An outdoor switch works inside a flat-sided tank of SF6. This part closes the tank at the end where gas leaves after an internal arc.

- The opening is 384 x 294 mm with 47 mm corner radii, in a wall of 3 mm stainless steel. It is closed from outside, once the mechanism is in, and must stay gas-tight for life.
- The tank's ribs begin 16 mm inside the rim, and the part's inner face lies there.
- A boss 124 mm across, for the bursting disc, passes through the centre. An 18 mm valve boss passes through 127 mm to its left, seen from outside.
- Two upright bars, 5 mm thick and 264 mm long, stiffen the inner face 80 mm either side of the centre.
- Gas at 0.07 MPa gauge pushes outward with 7.9 kN. Evacuation before filling pulls inward with 0.1 x 384 x 294 = 11.3 kN.
- In an internal arc the bursting disc opens at 0.40 to 0.44 MPa. Until then the end must hold, with up to 0.44 x 384 x 294 = 49.7 kN pushing outward.
- Outdoors, -25 to +40 °C; 500 a year.

Evacuation is the heaviest load in normal use, but an arc loads the end over four times as much, so I check the sheet for both 0.1 and 0.44 MPa. Taking the bars and the boss as rigid, the widest plain strip runs 110 mm from bar to wall. In 4 mm sheet it sees about 0.1 x 110² / (2 x 4²) = 38 MPa under evacuation, which 304L bears easily. Just before the disc opens it sees 0.44 x 110² / (2 x 4²) = 166 MPa, barely under the 170 MPa at which 304L may begin to yield. The bars are not truly rigid at that load either, so the end may stay bulged after an arc. It must not tear: before the series starts, one welded tank with its disc blanked off has to be pressed with water to well above 0.44 MPa.

The part is a shallow pan, drawn in one stroke from a laser-cut blank, then trimmed and pierced. At 500 a year one press tool is worth having, and the lip comes with the draw. The lip points outward, lies along the tank's wall and ends flush with its rim. The two edges can then be melted together from outside, with the mechanism already in place. The bend is 8 mm inside, twice the sheet's thickness.

The flat is 16 mm deep in the opening, where the ribs end. It has only two holes, 124 and 18 mm, which fit the bosses that are welded in. 56 mm of sheet remains between them.

CAD program (OpenSCAD, mm):

```openscad
// Relief end. z = 0 is its inner face, 16 mm inside the tank's rim; z points outward.

$fn = 96;

TANK_W = 390;
TANK_H = 300;
TANK_R = 50;
WALL = 3;
ROOM_W = TANK_W - 2 * WALL;
ROOM_H = TANK_H - 2 * WALL;
ROOM_R = TANK_R - WALL;
END_T = 4;
END_DEPTH = 16;
END_BEND = 8;
RELIEF_D = 124;
VALVE_X = -127;
VALVE_D = 18;

eps = 0.01;

// A rounded corner post with its bottom edge filleted.
module corner(r, h, bend) {
    steps = 16;
    rotate_extrude()
        polygon(concat(
            [[0, 0]],
            [for (i = [0 : steps])
                let (a = -90 + 90 * i / steps)
                [r - bend + bend * cos(a), bend + bend * sin(a)]],
            [[r, h], [0, h]]
        ));
}

// A rounded block, centred in x and y, with its bottom edge filleted.
module pan_block(w, d, r, h, bend) {
    hull()
        for (x = [-1, 1], y = [-1, 1])
            translate([x * (w / 2 - r), y * (d / 2 - r), 0])
                corner(r, h, bend);
}

// A flanged end; its lip is edge-welded to the shell.
module end_pan() {
    difference() {
        pan_block(ROOM_W, ROOM_H, ROOM_R, END_DEPTH, END_BEND + END_T);
        translate([0, 0, END_T])
            pan_block(ROOM_W - 2 * END_T, ROOM_H - 2 * END_T, ROOM_R - END_T,
                      END_DEPTH, END_BEND);
    }
}

difference() {
    end_pan();
    translate([0, 0, -eps])
        cylinder(d = RELIEF_D, h = END_DEPTH + 2 * eps, $fn = 180);
    translate([VALVE_X, 0, -eps])
        cylinder(d = VALVE_D, h = END_DEPTH + 2 * eps);
}
```
